In a meter cabinet, a steel partition divides the utility's sealed section from the meter column, but it has to slide in from the front under the cap's lip and so ends at z 969, while the cap's underside is at z 991.5. Close that gap, because the small cover in front of the column's top carries no seal and nobody may reach across from there. The partition's column-side face is at x 404.5, the covers' inner face at y 1.5 and the cabinet's back at y 192.5 (x from the left side, y from the covers' face, z from the lower edge); the place is dry, the only load is a prying hand, and 3,000 are needed a year.

The gap is 22.5 mm high and runs the full depth of the cabinet. A plain angle of 1.5 mm galvanised steel closes it, laser-cut with one bend, then welded under the cap and coated with the box.

Its wall hangs 31 mm down, so it overlaps the partition by 8.5 mm and leaves no way through for a hand. It stands on the column side, 0.5 mm from the partition's face; the partition can still slide in past it from the front.

The other leg, 20 mm wide, gives room for spot welds against the cap. The angle is 188 mm long and stops 1.5 mm short of both the covers and the back, so neither has to be fitted to it.

The model, in build123d:

```python
"""Cap baffle. Closes the utility's section above the partition, which has to pass under the cap's lip.

x = 0 is the wall's face toward the partition, at x 404 in the cabinet; z = 0 is the cap's underside, at z 991.5; y is the cabinet's own.
"""

from itertools import pairwise
from build123d import *

DEPTH = 194
SHEET = 1.5  # 16 gauge; inside bend radii are one thickness
BEND = 2 * SHEET  # outside radius
BACK_Y = DEPTH - SHEET
BAFFLE_H, CAP_LAP = 31, 20  # lap: of what is spot welded under the cap


def bent(*points, t=SHEET, r=None):
    """Section of bent sheet: one face follows the points, the metal lies to their left."""
    r = r or t
    near = [Vector(p) for p in points]
    ways = [(b - a).normalized() for a, b in pairwise(near)]
    lefts = [Vector(-w.Y, w.X) for w in ways]
    far = [p + (a + b) * (t / (1 + a.dot(b))) for p, a, b in zip(near, [lefts[0], *lefts], [*lefts, lefts[-1]])]
    with BuildSketch() as section:
        Polygon(*near, *reversed(far), align=None)
        for k, (a, b) in enumerate(pairwise(ways), 1):
            outer, inner = (near[k], far[k]) if a.cross(b).Z > 0 else (far[k], near[k])
            fillet(section.vertices().sort_by_distance(outer)[0], r + t)
            fillet(section.vertices().sort_by_distance(inner)[0], r)
    return section.sketch


def along_y(sketch, y0, y1, mode=Mode.ADD):
    """Extrudes a sketch drawn in (x, z)."""
    extrude(Plane.XZ.offset(-y0) * sketch, amount=y1 - y0, dir=(0, 1, 0), mode=mode)


with BuildPart() as baffle:
    along_y(bent((0, -BAFFLE_H), (0, 0), (-CAP_LAP, 0)), BEND, BACK_Y - SHEET)

result = baffle.part
```
